This fork links a flexible disc to a steering joint's cross. Zero is the cross's centre; the disc lies toward -z.

- Needle cups, 15.05 x 8 mm, on x, outer ends at ±19.5. Load 6.5 kN each. The one-piece cross, 36 mm over its journals, goes in first.
- Disc bushes end at z = -30. Two M8 bolts at y = ±25 hold this piece; two others at x = ±25 have heads 16 mm across and 3.5 mm high above that plane, their top edges rounded by 1.2 mm. The disc gives 3.5 mm lengthwise.
- If the disc tears, this piece must drive the hub beyond it with 100 N m, after 8 degrees of twist. The hub's hole, from z = -43 to -68, is 19.5 mm by 14.08 across flats, facing 115 degrees anticlockwise from x, seen from +z.
- The disc's 18 mm bore closes by 1.3 mm a side.
- A 4 mm pin at z = -55, square to the flats, must retain it.
- Salt; 20,000 a year.

Fork and safety stem are one forging in normalised 42CrMo4, so no joint lies between them.

The stem is 17.5 mm round and 12.5 across flats, which meet the hub after 8 degrees. Through the disc it is necked to 14.5 mm, leaving 1.75 mm a side for the closing bore. Counting only a 12.5 mm circle there, shear is 16 × 100,000 / (π × 12.5³) = 260 MPa. An 11 mm cross hole gives the pin 3.5 mm each way.

Where torque bears, the eyes run from 12.5 to 20.5 mm off the axis, so they back the loaded needles and leave about 1 mm of rim to stake. Their tips are bevelled inside to let the cross tilt in. The fork stays normalised, since a hardened rim would crack when staked, and its bores are reamed to 15 mm for a press fit. Rounded heels clear the other bolts' heads.

CAD program (FreeCAD, mm):

```python
"""Flange yoke."""

from math import acos, cos, radians, sin, tan
import FreeCAD as App
import Part
from FreeCAD import Vector

M8_CLEAR = 8.5
DRAFT, FORK_DRAFT = 5, 4
SLOPE = tan(radians(DRAFT))
PHASE = 25  # of the flats against the flange's ears
BOLT_R = 25
LOBE_R = 10.5
HOLE_CHAMFER = 0.3
STEM_D, STEM_AF, STEM_L, STEM_FLAT_L, STEM_ROOT, STEM_CHAMFER = 17.5, 12.5, 33.5, 26, 1.5, 1
SLIM_D, SLIM_L, SLIM_RAMP = 14.5, 12, 30  # it is slimmer through the disc, whose bore closes in by 1.3 a side at full twist
PIN_D = 4
PIN_Z = 25
FLOAT = 3.5
SLIM_END = SLIM_L + (STEM_D - SLIM_D) / 2 / tan(radians(SLIM_RAMP))
STOP_ANGLE = PHASE + 90
FORK_IN, FORK_T, EYE_R = 12, 9, 10.5  # on the sides that carry torque, the eyes reach in over the needles' whole track
FORK_OUT = FORK_IN + FORK_T
RELIEF_Z, RELIEF = 3, 40  # the eyes' unloaded tips are bevelled inside, so that the cross tilts in
BEYOND = EYE_R + 1
TIP_IN = FORK_IN + (BEYOND - RELIEF_Z) * tan(radians(RELIEF))
EYE_BORE = 15
CUP_END = 19.5
STAKES, STAKE_W, STAKE_REACH, STAKE_T, STAKE_PIT = 4, 2.5, 0.8, 0.5, 0.6
CROSS_H, ROOT_W, FOOT_T = 30, 24, 6
BASE_T, BASE_R, HEEL_R, ROOT_R, FOOT_D = 9.5, 13, 18, 8, 22  # the heels clear the bolt heads by more than FLOAT
FORK_ROUND = 1.5

ORIGIN = Vector(0, 0, 0)
X, Y, Z = Vector(1, 0, 0), Vector(0, 1, 0), Vector(0, 0, 1)


def outline(*points):
    """A polygon in the xz plane; a point's third number is the radius of its corner."""
    corners = []
    for i, (x, z, *rest) in enumerate(points):
        corner = Vector(x, 0, z)
        if not rest:
            corners.append((corner,))
            continue
        radius = rest[0]
        last, following = points[i - 1], points[(i + 1) % len(points)]
        back = (Vector(last[0], 0, last[1]) - corner).normalize()
        ahead = (Vector(following[0], 0, following[1]) - corner).normalize()
        half = back.getAngle(ahead) / 2
        inward = (back + ahead).normalize()
        corners.append((
            corner + back * (radius / tan(half)),
            corner + inward * (radius / sin(half) - radius),
            corner + ahead * (radius / tan(half)),
        ))
    edges = []
    for i, corner in enumerate(corners):
        edges.append(Part.LineSegment(corners[i - 1][-1], corner[0]).toShape())
        if len(corner) == 3:
            edges.append(Part.Arc(*corner).toShape())
    return Part.Wire(edges)


def mirrored(*half):
    """An outline whose other half is mirrored in x."""
    return outline(*half, *[(-x, *rest) for x, *rest in reversed(half) if x])


def two_ears(waist, ear, reach=BOLT_R):
    """A waist and two ears on x, joined by tangents."""
    lean = acos((waist - ear) / reach)
    (ax, ay), (bx, by) = (waist * cos(lean), waist * sin(lean)), (reach + ear * cos(lean), ear * sin(lean))
    edges = [
        Part.LineSegment(Vector(ax, -ay, 0), Vector(bx, -by, 0)),
        Part.Arc(Vector(bx, -by, 0), Vector(reach + ear, 0, 0), Vector(bx, by, 0)),
        Part.LineSegment(Vector(bx, by, 0), Vector(ax, ay, 0)),
        Part.Arc(Vector(ax, ay, 0), Vector(0, waist, 0), Vector(-ax, ay, 0)),
        Part.LineSegment(Vector(-ax, ay, 0), Vector(-bx, by, 0)),
        Part.Arc(Vector(-bx, by, 0), Vector(-reach - ear, 0, 0), Vector(-bx, -by, 0)),
        Part.LineSegment(Vector(-bx, -by, 0), Vector(-ax, -ay, 0)),
        Part.Arc(Vector(-ax, -ay, 0), Vector(0, -waist, 0), Vector(ax, -ay, 0)),
    ]
    return Part.Face(Part.Wire([e.toShape() for e in edges]))


def round_bores(block):
    """Copies of a block round each cup bore."""
    pair = [block, block.mirror(ORIGIN, X)]
    return [b.rotated(ORIGIN, X, i * 360 / STAKES) for b in pair for i in range(STAKES)]


def staked(fork):
    """Stakes round each cup bore: a pit in the face, and its metal pushed over the cup."""
    pit = Part.makeBox(FORK_T, 2 * STAKE_PIT, STAKE_W,
                       Vector(CUP_END + STAKE_T, EYE_BORE / 2 - STAKE_PIT, -STAKE_W / 2))
    stake = Part.makeBox(STAKE_T, 2 * STAKE_REACH, STAKE_W,
                         Vector(CUP_END, EYE_BORE / 2 - STAKE_REACH, -STAKE_W / 2))
    return fork.cut(round_bores(pit)).fuse(round_bores(stake)).removeSplitter()


def fork_outline(inset=0):
    """The fork seen along y, drawn in by an inset on every side."""
    floor = BASE_T - CROSS_H
    return mirrored(
        (FORK_OUT - inset, -CROSS_H + 0.1 + inset, HEEL_R - inset),
        (FORK_OUT - inset, BEYOND - inset),
        (TIP_IN + inset * tan(radians(45 - RELIEF / 2)), BEYOND - inset),
        (FORK_IN + inset, RELIEF_Z - inset * tan(radians(RELIEF / 2))),
        (FORK_IN + inset, floor - inset, ROOT_R + inset),
    )


def yoke_forging():
    """The flange yoke with its underside cut, and without its stem; the dies part at y = 0, and the origin is the middle of the cross."""
    floor, wide = BASE_T - CROSS_H, BOLT_R + LOBE_R + 1
    depth = ROOT_W / 2 + 0.5
    end = fork_outline(depth * tan(radians(FORK_DRAFT))).translated(Vector(0, -depth, 0))
    side = two_ears(ROOT_W / 2, EYE_R, CROSS_H + 3).extrude(Z * (2 * (FORK_OUT + 1)))
    side = side.translated(Vector(0, 0, -FORK_OUT - 1)).rotated(ORIGIN, Y, -90).translated(Vector(0, 0, -CROSS_H - 3))
    fork = Part.makeLoft([fork_outline(), end], True, True).common(side)
    face = min(fork.Faces, key=lambda f: f.CenterOfMass.y)
    fork = fork.makeFillet(FORK_ROUND, [e for e in face.Edges if e.CenterOfMass.z < -1])
    fork = fork.fuse(fork.mirror(ORIGIN, Y)).removeSplitter()

    flange = two_ears(BASE_R, LOBE_R).extrude(Vector(0, 0, BASE_T))
    flange = flange.rotated(ORIGIN, Z, 90).translated(Vector(0, 0, -CROSS_H))
    roof = Part.Face(mirrored((wide, -CROSS_H), (wide, floor - wide * SLOPE), (0, floor - 0.3)))
    roof = roof.extrude(Vector(0, 2 * (BASE_R + 1), 0)).translated(Vector(0, -BASE_R - 1, 0)).rotated(ORIGIN, Z, 90)
    return roof.common(flange).fuse(fork).removeSplitter()


def yoke_stem():
    """z = 0 on the flange yoke's face."""
    r, slim = STEM_D / 2, SLIM_D / 2
    profile = outline((0, -STEM_L), (r - STEM_CHAMFER, -STEM_L), (r, STEM_CHAMFER - STEM_L), (r, -SLIM_END), (slim, -SLIM_L, STEM_ROOT),
                      (slim, 0, STEM_ROOT), (r + 2, 0), (r + 2, 1), (0, 1))
    flat = Part.makeBox(STEM_D, 2 * STEM_D, 2 * STEM_FLAT_L, Vector(STEM_AF / 2, -STEM_D, -STEM_L - STEM_FLAT_L))
    flat = flat.makeFillet(STEM_ROOT, [e for e in flat.Edges if e.BoundBox.YLength > STEM_D])
    pin_hole = Part.makeCylinder(PIN_D / 2 + FLOAT, 2 * STEM_D, Vector(-STEM_D, 0, -PIN_Z), X)
    stem = Part.Face(profile).revolve(ORIGIN, Z, 360)
    return stem.cut([flat, flat.mirror(ORIGIN, X)]).cut(pin_hole).rotated(ORIGIN, Z, STOP_ANGLE)


as_set = True

bolts = [(0, BOLT_R), (0, -BOLT_R)]
yoke = yoke_forging().fuse(yoke_stem().translated(Vector(0, 0, -CROSS_H))).removeSplitter()
foot_z = FOOT_T - CROSS_H
for x, y in bolts:
    yoke = yoke.cut(Part.makeCylinder(FOOT_D / 2, BASE_T, Vector(x, y, foot_z)))
    yoke = yoke.cut(Part.makeCylinder(M8_CLEAR / 2, BASE_T, Vector(x, y, -CROSS_H - 1)))
    yoke = yoke.cut(Part.makeCone(M8_CLEAR / 2, M8_CLEAR / 2 + HOLE_CHAMFER, HOLE_CHAMFER, Vector(x, y, foot_z - HOLE_CHAMFER)))
yoke = yoke.cut(Part.makeCylinder(EYE_BORE / 2, 2 * (FORK_OUT + 1), Vector(-FORK_OUT - 1, 0, 0), X)).removeSplitter()

result = staked(yoke) if as_set else yoke
Part.show(result)
```
